The rear wheels of a toy truck are driven through a small differential. This part is its body and also carries the driven crown gear. The datum is where the axle line meets the drive pinion's axis.

- Pinion: acetal, 20 teeth, axis square to the axle, module 1 at pitch diameters of 20 and 28 mm, 20 degrees. The crown has 28 teeth. The pinion's front is 11.2 mm from the axle line.
- Fork rails: faces 12.3 mm to each side of the datum; they take the side thrust. In each rail sits a pin, level with the axle and 16 mm from it toward the pinion; its tip, 4.6 mm across, stands out to 12.1 mm from the datum.
- Half shafts: 4.7 mm across, one from each side, ending 2.8 mm from the datum. The body turns on them.
- Inside: three 12-tooth bevels, 13 mm across, backs 7.4 mm from their common centre. One runs on a steel pin, 2 x 20 mm, which this part must hold.
- 0.085 N m stalled, 400 rpm. 50,000 a year.

Crown and cage are one moulding, so nothing can slip between them. PA6 runs well against the acetal pinion and takes a pressed steel pin without cracking.

The body is a cylinder 21.8 mm across and 24.2 mm long. It clears the pinion by 0.3 mm and each rail by 0.2 mm. With a flat back, the crown would rub on a rail's pin before it met the rail: the pin's tip starts 16 - 2.3 = 13.7 mm from the axle line and the crown reaches 14.2 mm, so they overlap by 0.5 mm, with no gap between tip and crown. The crown's back is therefore set in by 0.5 mm outside 26 mm diameter; this leaves 0.3 mm at the pin when the body lies against the rail, and the rails then keep the crown in mesh. Behind the tooth gaps the crown is 0.9 mm thick at 26 mm diameter and runs out to an edge at its rim; the teeth carry only about 0.085 / 0.0127 = 7 N. A 15 x 15 mm window goes right through for fitting the bevels and supports their backs with 0.1 mm of play.

The bevels' centre sits 0.9 mm off the datum, away from the crown. This leaves end walls of 1.8 and 2.1 mm beside the window; centred, the wall under the crown would be only 0.9 mm. The pin still clears both shafts.

Pin holes of 1.92 mm grip the 2 mm pin in cheeks 3.4 mm thick. It sees about 0.085 / 0.006 = 14 N, close to a cheek. Ring-shaped recesses thin both ends. Side cores form the window and the pin holes.

CAD program (CadQuery, mm):

```python
"""Diff cage. The crown's apex is the origin; its back lies toward -Z."""

import math
import cadquery as cq

BORE = 4.9
DRAFT = 0.6
SLOPE = math.tan(math.radians(DRAFT))
BEVEL_TEETH = 20
CROWN_TEETH = 28
DIFF_SHIFT, DIFF_BACK, DIFF_R, DIFF_PIN = -0.9, 7.4, 10.9, 2  # the bevels' centre (it lies at z = -DIFF_SHIFT), their backs, cage, cross pin
SIDES = (-1, 1)  # the end at the crown's back, the other end


def turned(*outline):
    """A solid of revolution about Z from (radius, z) corners."""
    return cq.Workplane("XZ").polyline(outline).close().revolve(360, (0, 0, 0), (0, 1, 0))


def post(d, start, end):
    """A round post or hole along Z that is d across at start and has draft toward end."""
    return turned((0, start), (d / 2, start), (d / 2 - abs(end - start) * SLOPE, end), (0, end))


PRESSURE = math.radians(20)


def flank(teeth, module, low, high, backlash=0.15):
    """(radius, half the tooth's angle) along an involute, from low to high modules off the pitch circle."""
    pitch = teeth * module / 2
    involute = lambda a: math.tan(a) - a
    half = lambda r: (math.pi - backlash) / (2 * teeth) + involute(PRESSURE) - involute(math.acos(min(1, pitch * math.cos(PRESSURE) / r)))
    return [(r, half(r)) for r in (pitch + module * (low + (high - low) * k / 5) for k in range(6))]


def toothed(teeth, side, z, turn=0):
    """The outline at height z of a ring of teeth with that flank."""
    point = lambda r, a: (r * math.cos(a), r * math.sin(a))
    (root, wide), (tip, narrow), step = side[0], side[-1], 2 * math.pi / teeth
    outline = cq.Workplane("XY", origin=(0, 0, z))
    for a in (step * (k + turn) for k in range(teeth)):
        outline = (
            outline.spline([point(r, a - half) for r, half in side])
            .threePointArc(point(tip, a), point(tip, a + narrow))
            .spline([point(r, a + half) for r, half in side[::-1]])
            .threePointArc(point(root, a + step / 2), point(root, a + step - wide))
        )
    return outline.wire().val()


def bevel_cone(teeth, mate, front, back, turn=0):
    """Straight bevel teeth whose apex is the origin, between the planes z = -front and z = -back."""
    cone = math.atan2(teeth, mate)
    virtual, length = teeth / math.cos(cone), math.hypot(teeth, mate) / 2
    side = [(math.tan(cone + math.atan((r - virtual / 2) / length)), half / math.cos(cone)) for r, half in flank(virtual, 1, -1.15, 0.9, 0.2)]
    wires = [toothed(teeth, [(r * h, a) for r, a in side], -h, turn) for h in (back, front)]
    return cq.Workplane(obj=cq.Solid.makeLoft(wires, True))


def diff_window():
    """The cage's window, which two side cores form from +Y and -Y."""
    width, depth = 2 * DIFF_BACK + 0.2, DIFF_R + 0.2
    mouth = width + 2 * depth * SLOPE
    core = (
        cq.Workplane("XZ", origin=(0, 0, -DIFF_SHIFT))
        .rect(width, width)
        .workplane(offset=depth)
        .rect(mouth, mouth)
        .loft(ruled=True)
    )
    return core.union(core.mirror("XZ"))


end, front = 12.1, 6.6
cage = (
    bevel_cone(CROWN_TEETH, BEVEL_TEETH, front + 0.2, end, 0.5)
    .intersect(post(28.4, -end, -front))
    .union(post(2 * DIFF_R, -end, end))
    .cut(diff_window())
    .cut(turned((4, -end), (9.2, -end), (9.1, -front - 1.8), (4.1, -front - 1.8)))
    .cut(turned((13, -end), (15, -end), (15, 0.5 - end), (13.1, 0.5 - end)))  # the crown's back clears the tip of the rail's pin
    .cut(turned((4, end), (9, end), (9, end - 1.6), (4, end - 1.6)))
)
for s in SIDES:
    cage = cage.cut(post(BORE + 0.25, s * end, 0))
cross_pin = cq.Workplane("YZ", origin=(0, 0, -DIFF_SHIFT)).circle(DIFF_PIN / 2 - 0.04).extrude(15, both=True)

result = cage.cut(cross_pin)
```
